- Protects a lithium pouch cell inside a toy's housing from sharp or pushed-in objects.
- Datum: middle of the housing's foot; x across, y to the back, z up, in mm.
- Cell: 10 x 20 x 27, x ±5, y -12.8 to 7.2, z 68.4 to 95.4. Allow for one that is 1 longer and 1 thicker. A foam pad, 2 thick, 14 deep and 16 high, lies on each broad side and is squeezed to about 1.4.
- Three leads leave the cell's top, near the front.
- Around it: housing front at y -12.9, circuit board at y 8.4, a plate's edge below at z 67.0, a pin's tip above at z 97.7, guide ribs 15.5 apart in x. A screw post crosses from side to side at y -9, z 99; it is 6.8 thick beyond x 6 and 4.8 elsewhere.
- Motor tabs end at z 66.6.
- A child may push a 4.75 axle in from either side at y ±8, z 72 or 80.
- Cell, pads and guard go in together from the back. 50,000 a year.

The housing's front can serve as one wall, so the guard is a five-sided ABS tub with its mouth 0.1 mm from that front. One injection moulding then shields the foil from tabs, board and axles.

The room is 12.7 x 28.0 mm at the back wall. That leaves 1.35 mm for each pad there, and a little more towards the mouth through the 0.6 degree draft. A cell 1 mm thicker squeezes the pads further, and a longer one still has its height. Side walls are 1.1 mm and the back wall is 1.0, which brings the width to 15.3 mm between the guides.

The mouth is bevelled inside, so the pads slide in without peeling. The upper front corner is cut away from about z 92 upward and forward of y -4.5. The leads leave there without a hole to thread them through, and the screw post, which reaches down to z 95.6 beside the cell and to 96.6 over it, has its room there too. A cell 1 mm longer ends at z 96.4, 0.2 mm under the post.

CAD program (FreeCAD, mm):

```python
"""Cell guard. A tub round the cell, closed by the housing's front: it keeps the motors' tabs, the board and any axle that is pushed through a hole off the foil."""

import FreeCAD as App
import Part
from FreeCAD import Vector
from math import radians, sqrt, tan

PITCH = 8.0
PLAY = 0.1  # half of it is left under the cell, at the back wall
DRAFT = 0.6
SLOPE = tan(radians(DRAFT))
COLUMN_H = 13 * PITCH
CELL_Z = 68.4
GUARD_ROOM, GUARD_WALL = (12.7, 28.0), 1.1  # across and high, at its back wall: for a cell that is 1 longer and 1 thicker
GUARD_YS, GUARD_NOTCH = (-12.8, 7.3, 8.3), (-4.5, 92.2)  # mouth, and both faces of the back wall; corner that the leads leave by
GUARD_DRAFT = (GUARD_YS[1] - GUARD_YS[0]) * SLOPE
GUARD_Z = CELL_Z - PLAY / 2 + GUARD_ROOM[1] / 2
GUARD_X, GUARD_HALF_H = (size / 2 + GUARD_WALL + GUARD_DRAFT for size in GUARD_ROOM)  # outside, at the mouth


def rectangle(length, width, y, corner):
    """A rounded outline round the guard's axis, upright at y."""
    x, z = length / 2, width / 2
    cx, cz = x - corner, z - corner
    mx, mz = cx + corner * sqrt(0.5), cz + corner * sqrt(0.5)
    arcs = [
        [Vector(px, y, GUARD_Z + pz) for px, pz in points]
        for points in (
            ((x, cz), (mx, mz), (cx, z)),
            ((-cx, z), (-mx, mz), (-x, cz)),
            ((-x, -cz), (-mx, -mz), (-cx, -z)),
            ((cx, -z), (mx, -mz), (x, -cz)),
        )
    ]
    edges = []
    for i, arc in enumerate(arcs):
        edges.append(Part.Arc(*arc).toShape())
        edges.append(Part.LineSegment(arc[2], arcs[(i + 1) % 4][0]).toShape())
    return Part.Wire(edges)


def tapered(length, width, corner, start, end, taper):
    """A rounded block from y = start to y = end, that narrows on all sides."""
    inset = (end - start) * tan(radians(taper))
    return Part.makeLoft([
        rectangle(length, width, start, corner),
        rectangle(length - 2 * inset, width - 2 * inset, end, corner - inset),
    ], True, True)


def guard_notch():
    (y, z), mouth = GUARD_NOTCH, GUARD_YS[0]
    points = [(y, z), (y, COLUMN_H), (mouth, COLUMN_H), (mouth, z - 1), (y, z)]
    outline = Part.makePolygon([Vector(-2 * GUARD_X, py, pz) for py, pz in points])
    return Part.Face(outline).extrude(Vector(4 * GUARD_X, 0, 0))


mouth, inner, outer = GUARD_YS
width, height = 2 * GUARD_X, 2 * GUARD_HALF_H
guard = tapered(width, height, 1.5, mouth, outer, DRAFT)
guard = guard.cut(tapered(width - 2 * GUARD_WALL, height - 2 * GUARD_WALL, 0.5, mouth, inner, DRAFT))
guard = guard.cut(tapered(width - GUARD_WALL, height - GUARD_WALL, 1.0, mouth, mouth + GUARD_WALL, 30))  # lead-in for the pads
guard = guard.cut(guard_notch())

result = guard.removeSplitter()
Part.show(result)
```
